A robot hand needs a soft, grippy face on its flat, rigid palm; 100 are needed a year. It presses on objects of up to 0.5 kg, indoors, and must peel off for replacement.

Measure x from the wrist axis toward the forearm, y toward the thumb and z up from the palm face. The palm has eleven round-ended sockets, 10.8 × 2.8 mm and 3 mm deep, with a small inner ridge, at (x, y, angle): (−46, −22.2, 108°), (−54.2, −5.8, 100°), (−56.6, 11.9, 90°), (−54.2, 26, 80°), (−41, 10.3, 102°), (−28.9, −18.2, 35°), (−26.4, 1.7, 15°), (−7.9, −7.2, 35°), (−2, 11.6, 0°), (12.6, 7.6, 90°), (12.6, −5.6, 90°).

Keep clear of the thumb's bay, whose rim passes (−14.8, 14.5), (−22.4, 6), (−34, 3.9) and (−38.5, 12.7), and of a raised wrist rim through (−6.5, −12.7), (0, −7.7) and (7.4, −13.4). Keep clear too of the notch beside the index finger, 5 mm deep, whose edge runs through (−39.2, 17.6), (−41.7, 19), (−44.8, 23.1), (−49.9, 25.4) and (−47.1, 36). The neighbouring finger pads stand 2 mm high.

The pad must grip, stay put and still peel off, so it is injection moulded in TPU, with plugs for the eleven sockets.

The face is 2 mm thick, level with the finger pads. Its outline follows the thumb's bay and the wrist rim, and a 1 mm radius softens the top edge.

Beside the index finger the outline steps back behind the notch, with corners at (−51.1, 24.8) and (−49.1, 32.3). A corner at (−43.8, 29.2) would hang up to 5 mm over the notch, where nothing supports it and it can catch and peel.

Along the thumb's bay the outline is shifted 0.3 mm toward the wrist on the wrist side, and 0.3 mm toward the fingers on the finger side. Shifted toward the wrist all round, it would overhang the finger side by up to about 0.4 mm. Between bay and notch, the thumb's room cuts into the palm's face as far as (−44.9, 20.1), behind the notch's edge. The pad passes it in a straight edge from (−39.3, 14.9) to (−51.1, 24.8), 0.4 mm clear; an edge that began at (−38.9, 17.2), close along the notch, would hang 1.6 mm over it.

Each plug is 11 × 3 mm at its root, 0.2 mm larger than its socket both ways. It has 1° of draft for release. At 2.7 mm deep that takes only about 0.1 mm off the width, so the tip still grips. The plug stops 0.3 mm short of the socket's floor, so the pad can seat flat, and a 0.3 mm chamfer leads it in.

A solid plug under the face would make a lump 4.7 mm thick and leave a sink mark above it. Four 1.2 mm core holes in each plug, 2.4 mm apart, cut that mass and leave 0.9 mm walls at the sides.

The model, in CadQuery:

```python
"""Palm pad."""

import math
import cadquery as cq

PLUG_L, PLUG_W, PLUG_DEPTH = 11, 3, 2.7  # plugs under the palm's pad
DRAFT = 1  # of the plugs, in degrees
CORE_D, CORE_PITCH = 1.2, 2.4  # four core pins in each plug of the palm's pad keep its face from sinking
PALM_SLOTS = [(-46, -22.2, 108), (-54.2, -5.8, 100), (-56.6, 11.9, 90), (-54.2, 26, 80), (-41, 10.3, 102), (-28.9, -18.2, 35),
              (-26.4, 1.7, 15), (-7.9, -7.2, 35), (-2, 11.6, 0), (12.6, 7.6, 90), (12.6, -5.6, 90)]  # x, y, angle
PALM_PAD_T, PALM_PAD_END, PALM_PAD_HALF, PALM_PAD_CORNER, PALM_PAD_EDGE = 2, 15.8, 14.3, 1.5, 1
PALM_PAD_FRONT = [(-39.3, 14.9), (-51.1, 24.8), (-49.1, 32.3), (-54.8, 35.6), (-57.8, 20.8), (-59.6, 19),
                  (-59.5, 3.3), (-58.2, 2), (-55, -16.4), (-50.6, -15.7), (-45.6, -31.2), (-33.4, -25), (-16.7, -14.6)]  # from the thumb's bay, behind the notch beside the index finger, and round to the wrist
THUMB_BAY = [(-14.8, 14.5), (-17.9, 9), (-22.4, 6), (-29.8, 4.1), (-34, 3.9), (-36.9, 7), (-38.5, 12.7), (-39.5, 18)]
RIM_FRONT = -9.1
RIM = [(RIM_FRONT, -14), (-6.5, -12.7), (-4.5, -11.2), (-2.9, -8.9), (0, -7.7), (2.6, -8.8), (4.9, -11.4), (7.4, -13.4)]


def plug(length, width, depth, draft=DRAFT):
    """Hangs from z = 0, and has a lead-in."""
    return (
        cq.Workplane("XY")
        .slot2D(length, width)
        .extrude(-depth, taper=draft)
        .faces("<Z")
        .edges()
        .chamfer(0.3)
    )


rim = [(x * 1.12, y + 0.7) for x, y in RIM]
bay = [(x + (0.3 if x > -35 else -0.3), y - 0.3) for x, y in THUMB_BAY[:-1]]  # away from the bay on both its sides
bay_start = (bay[0][0], PALM_PAD_HALF)
spline_ends = [rim[0], rim[-1], bay_start, PALM_PAD_FRONT[0]]  # these corners stay sharp

pad = (
    cq.Workplane("XY")
    .polyline([*PALM_PAD_FRONT, (-11.5, PALM_PAD_FRONT[-1][1]), rim[0]])
    .spline(rim)
    .polyline([rim[-1], (PALM_PAD_END, rim[-1][1]), (PALM_PAD_END, PALM_PAD_HALF), bay_start])
    .spline([bay_start, *bay[1:], PALM_PAD_FRONT[0]])
    .close()
    .extrude(PALM_PAD_T)
    .edges("|Z")
    .filter(lambda e: all(math.dist((e.Center().x, e.Center().y), end) > 0.01 for end in spline_ends))
    .fillet(PALM_PAD_CORNER)
    .faces(">Z")
    .edges()
    .fillet(PALM_PAD_EDGE)
)

cores = cq.Workplane("XY").rarray(CORE_PITCH, 1, 4, 1).circle(CORE_D / 2).extrude(-PLUG_DEPTH)
cored_plug = plug(PLUG_L, PLUG_W, PLUG_DEPTH).cut(cores)
for x, y, angle in PALM_SLOTS:
    pad = pad.union(cored_plug.rotate((0, 0, 0), (0, 0, 1), angle).translate((x, y, 0)))

result = pad
```
